A robot's column has an end stop: a steel ring, 30 mm thick, with one tooth that runs into a rubber-like buffer on either side. The buffers are 100 mm across, but the tooth is only as thick as the ring. Design the piece that goes on each flank of the tooth and gives the buffer a full face to hit.

Measured from the ring's underside, the buffer's middle lies 35 mm up. The tooth's flank is flat, 100 mm long and centred on the buffer. In a crash at full speed the buffer presses with 245 kN. It must survive that without bending for good. The ring is of weldable steel and gets painted afterwards. Two per robot, 1,200 a year.

A plain disc as wide as the buffer, 100 mm, spreads 245 kN to 31 MPa on the buffer's face. The bare tooth would cut into it with a strip 30 mm high.

The disc stands 55 mm above the ring without support, and that sets thickness and material. The free part carries about 138 kN at a mean lever of 23.5 mm from the ring's top edge. At 15 mm thick this bends it with roughly 870 MPa. Wear steel of 450 HB yields at about 1,200 MPa; mild steel would fold. At 12 mm the stress would be 1,360 MPa, too much even for wear steel.

The disc is laser-cut, tumbled to take off its sharp edges, and welded to the tooth. The heat softens the steel beside the seam, close to where the disc bends, so a crash test must show that it stays flat.

The part in CadQuery (millimetres):

```python
"""Stop cheek. The origin is the middle of the face that lies on the tooth, 35 mm above the ring's underside; z points to the buffer."""

import cadquery as cq

CHEEK_T = 15
BUFFER_D = 100  # the buffer's diameter shapes the cheek

result = cq.Workplane("XY").circle(BUFFER_D / 2).extrude(CHEEK_T)
```
